A toy robot's right fist is made of two halves, and this is the one that faces away from the body. Taking the seam plane, the forearm's end face and the middle of its opening as datum, the forearm's end wall is 1.6 mm thick with an opening, 14.3 mm wide at the seam and 14 mm at its end, that reaches 7.1 mm from the seam; the fist must be trapped in it when the forearm closes, and need not turn. The inner half offers two 2.48 mm holes, 6 mm forward and 11 mm beyond the end face, and 7 mm back and 24 mm beyond. A 20 g accessory pushes in from the front, centred on the seam 19 mm beyond the end face, by a soft plug 7.2 mm wide across the seam, 6.5 mm high and 8 mm long. Children will pull at it; 100,000 a year.

Loads are small, so the fist is a painted ABS half shell with 1.6 mm walls, moulded with the opening sideways. The core follows the four finger pads as well as the palm and wrist, and leaves about 1.6 mm at their crowns and tips, and up to about 2.5 mm along their edges and the valleys between. A core that followed only the palm and wrist would leave the pads 3 to 4 mm thick, which would show sink marks and slow every shot.

The accessory's socket is the feature that could have needed a slide. Because it is centred on the seam, each half carries only a notch 3.6 mm deep, open at the joint. With draft the notch is 6.44 mm high at the seam and 6.25 mm at its floor, so it squeezes the soft plug by 0.06 to 0.25 mm.

A neck 14 mm wide passes through the forearm's opening, and a flange 20 mm wide stands behind the end wall. The square neck keeps the fist from turning. Total play along the arm is 0.55 mm.

Two 2.4 mm pegs stand 2.5 mm out of the seam and line up the halves for cementing. Four overlapping finger pads, 7.9 mm apart, and three shallow knuckle creases make the hand readable.

The part in CadQuery (millimetres):

```python
"""Right fist outer.

The origin is the elbow, on the seam: the forearm's end face lies at z = -42, the fist hangs below it, and the front is -y.
The half is drawn for the left fist, its outside toward +x, and mirrored at the end.
"""

import math
import cadquery as cq

WALL = 1.6
DRAFT = 1.5
BOSS_DRAFT = 0.6
SCORE, SCORE_DEPTH = 0.7, 0.4  # panel lines
PEG_D = 2.4
WRIST = -42  # the forearm and the fist count from the elbow
PALM = [(-75.5, -13, 12.5, 8, 0.45), (-73, -16, 15, 11.3, 0.45), (-67, -17.8, 16.5, 13.4, 0.45), (-56, -18.3, 17, 14.5, 0.45),
        (-47, -16.8, 15.5, 14, 0.45), (WRIST - 0.3, -13, 13, 12.3, 0.45)]
FINGER_Y, FINGER_PITCH, FINGER_W = -11.8, 7.9, 10
KNUCKLES = [(-77, 14.2), (-77.8, 15), (-77.5, 14.8), (-76.8, 13.4)]  # how far each finger reaches, and its outer width
SOCKET_Z = -61
KNUCKLE_CREASE = 2.4  # counts from a finger's reach
WRIST_NECK = 7
FIST_PEGS = [(-6, -53), (7, -66)]
FAR = 60


def tan(angle):
    return math.tan(math.radians(angle))


def box(u0, u1, v0, v1):
    return [(u0, v0), (u1, v0), (u1, v1), (u0, v1)]


def solid(faces):
    return cq.Solid.makeSolid(cq.Shell.makeShell(faces))


def stack(sides, levels):
    """A flat-sided body through the box (y0, y1, z0, z1) at levels of (height, how far it is drawn in)."""
    y0, y1, z0, z1 = sides
    rings = [[cq.Vector(h, y, z) for y, z in box(y0 + by, y1 - by, z0 + by, z1 - by)] for h, by in levels]
    flanks = [[a[i - 1], a[i], b[i], b[i - 1]] for a, b in zip(rings, rings[1:]) for i in range(4)]
    return solid([cq.Face.makeFromWires(cq.Wire.makePolygon(p, close=True)) for p in (rings[0], rings[-1], *flanks)])


def prism(sides, h0, h1, draft=DRAFT):
    """Has its size at h0, and narrows toward h1."""
    return stack(sides, [(h0, 0), (h1, abs(h1 - h0) * tan(draft))])


def block(sides, top, bevel, inset=0):
    """A drafted lump with a bevelled top that stands on the parting plane; with inset, the room inside it."""
    bevel, top, foot = max(bevel - 0.6 * inset, 0.3), top - inset, -2 - inset / 2
    return stack(sides, [(h, inset + h * tan(DRAFT) + by) for h, by in ((foot, 0), (top - bevel, 0), (top, bevel))])


def peg(at, d, h0, h1, draft=BOSS_DRAFT):
    """A round pin of diameter d at h0 that narrows toward h1; a negative draft widens it."""
    length = abs(h1 - h0)
    return cq.Solid.makeCone(d / 2, d / 2 - length * tan(draft), length,
                             cq.Vector(h0, *at), cq.Vector(math.copysign(1, h1 - h0), 0, 0))


def flowing(rows, step=0.2):
    """Many close rows, on curves that pass through the given ones and never overshoot them."""
    spans = [math.hypot(b[0] - a[0], max(abs(q - p) for p, q in zip(a[1:4], b[1:4]))) for a, b in zip(rows, rows[1:])]
    rates = [[(q - p) / s for p, q in zip(a, b)] for a, b, s in zip(rows, rows[1:], spans)]
    slopes = [rates[0], *([2 * p * q / (p + q) if p * q > 0 else 0 for p, q in zip(a, b)] for a, b in zip(rates, rates[1:])), rates[-1]]
    fine = []
    for k, s in enumerate(spans):
        for t in (i / round(s / step) for i in range(round(s / step))):
            fine.append([(1 + 2 * t) * (1 - t) ** 2 * a + t * (1 - t) ** 2 * s * p + t * t * (3 - 2 * t) * b + t * t * (t - 1) * s * q
                         for a, b, p, q in zip(rows[k], rows[k + 1], slopes[k], slopes[k + 1])])
    return fine + [list(rows[-1])]


def arch(poles):
    """A smooth cubic curve, drawn toward seven poles."""
    a, b, c, d, e, f, g = poles
    points = [a, (b * 3 + c * 7 + d * 2) * (1 / 12), (c + d * 4 + e) * (1 / 6), (f * 3 + e * 7 + d * 2) * (1 / 12), g]
    edge = cq.Edge.makeSpline(points, tangents=[(b - a) * 3, (g - f) * 3], parameters=[0, 1, 2, 3, 4], scale=False)
    return cq.Wire.assembleEdges([edge])


def hull(rows, inset=0, sections=14, along_y=False):
    """A smooth half body along z, or y, through rows of (v, u0, u1, height, fullness), drafted all round; with inset, the room inside it."""
    fine, laid = flowing(rows), []
    low, high = rows[0][0], rows[-1][0]
    for row in fine:
        if inset > 0 and not low + inset <= row[0] <= high - inset:
            continue
        near = [(r, math.sqrt(inset ** 2 - (r[0] - row[0]) ** 2)) for r in fine if abs(r[0] - row[0]) <= inset]
        u0, u1, top = max(r[1] + w for r, w in near), min(r[2] - w for r, w in near), min(r[3] - w for r, w in near)
        if not inset or (u1 - u0 > 2.5 and top > 1):
            laid.append((row[0], u0, u1, top, row[4]))
    foot, arches = -1.5 - inset / 2, []
    for k in range(sections):
        v, u0, u1, top, full = laid[round(k * (len(laid) - 1) / (sections - 1))]
        mid, wide, tilt = (u0 + u1) / 2, (u1 - u0) / 2, tan(DRAFT) * (1 - 2 * k / (sections - 1))
        shoulder = [(1, foot), (1, (0.36 + 0.48 * full) * top), (0.54 + 0.42 * full, top)]
        poles = [(-a, h) for a, h in shoulder] + [(0, top)] + shoulder[::-1]
        poles = [(mid + a * (wide - h * tan(DRAFT)), v + h * tilt, h) for a, h in poles]
        arches.append(arch([cq.Vector(h, q, p) if along_y else cq.Vector(h, p, q) for p, q, h in poles]))
    skin = next(f for f in cq.Solid.makeLoft(arches).Faces() if f.geomType() == "BSPLINE")
    *rims, first, last = sorted(skin.Edges(), key=lambda e: e.Center().x)
    chords = [cq.Edge.makeLine(e.startPoint(), e.endPoint()) for e in (first, last)]
    loops = [[rims[0], chords[0], rims[1], chords[1]], [first, chords[0]], [last, chords[1]]]
    return solid([skin, *(cq.Face.makeFromWires(cq.Wire.assembleEdges(edges)) for edges in loops)])


def fist_form(inset=0):
    wrist = block((-WRIST_NECK, WRIST_NECK, WRIST - 6, WRIST + 4.2 + 2 * inset), WRIST_NECK, 1, inset)
    return [hull(PALM, inset, 12), wrist]


def finger(k, inset=0, across=FINGER_W):
    """A finger pad; with inset and a smaller width across, the room inside it."""
    tip, wide = KNUCKLES[k]
    rows = [(FINGER_Y + k * FINGER_PITCH + a * across / 2, tip + back + inset, -56 - back - inset, wide - back - inset, 0.5)
            for a, back in ((-1, 3.6), (-0.7, 1.1), (0, 0), (0.7, 1.1), (1, 3.6))]
    return hull(rows, 0, 9, along_y=True)


palm, wrist = fist_form()
fist = cq.Workplane(obj=palm).union(wrist)

for k, (tip, _) in enumerate(KNUCKLES):
    pad = finger(k)
    if k:
        y, z = FINGER_Y + k * FINGER_PITCH, tip + KNUCKLE_CREASE
        crease = prism((y - 2, y + 2, z - SCORE / 2, z + SCORE / 2), 5, FAR, -0.3)
        pad = pad.cut(crease.cut(finger(k, SCORE_DEPTH)))
    fist = fist.union(pad)

fist = fist.union(prism((-10, 10, WRIST + WALL + 0.25, WRIST + 4.3), -1.2, 10, 1))  # wrist flange

# what the core takes away: the room and all beyond the parting, but for the bosses
rooms = [finger(k, WALL, FINGER_W - 4) for k in range(len(KNUCKLES))]  # under the pads; where two pads meet, their edges end inside the palm's room
under = prism((-400, 400, -400, 400), -120, 0, 0)
palm_room, wrist_room = fist_form(WALL)
stubs = [peg(at, 3.4, 0, FAR, -BOSS_DRAFT) for at in FIST_PEGS]
fist = fist.cut(palm_room.fuse(wrist_room, *rooms, under).cut(*stubs))

# takes the grip of a weapon
fist = fist.cut(prism((-22, -13, SOCKET_Z - 3.3, SOCKET_Z + 3.3), -3, 3.6))

for at in FIST_PEGS:
    fist = fist.union(peg(at, PEG_D, 0.5, -2.5, 1))

result = fist.mirror("YZ")
```
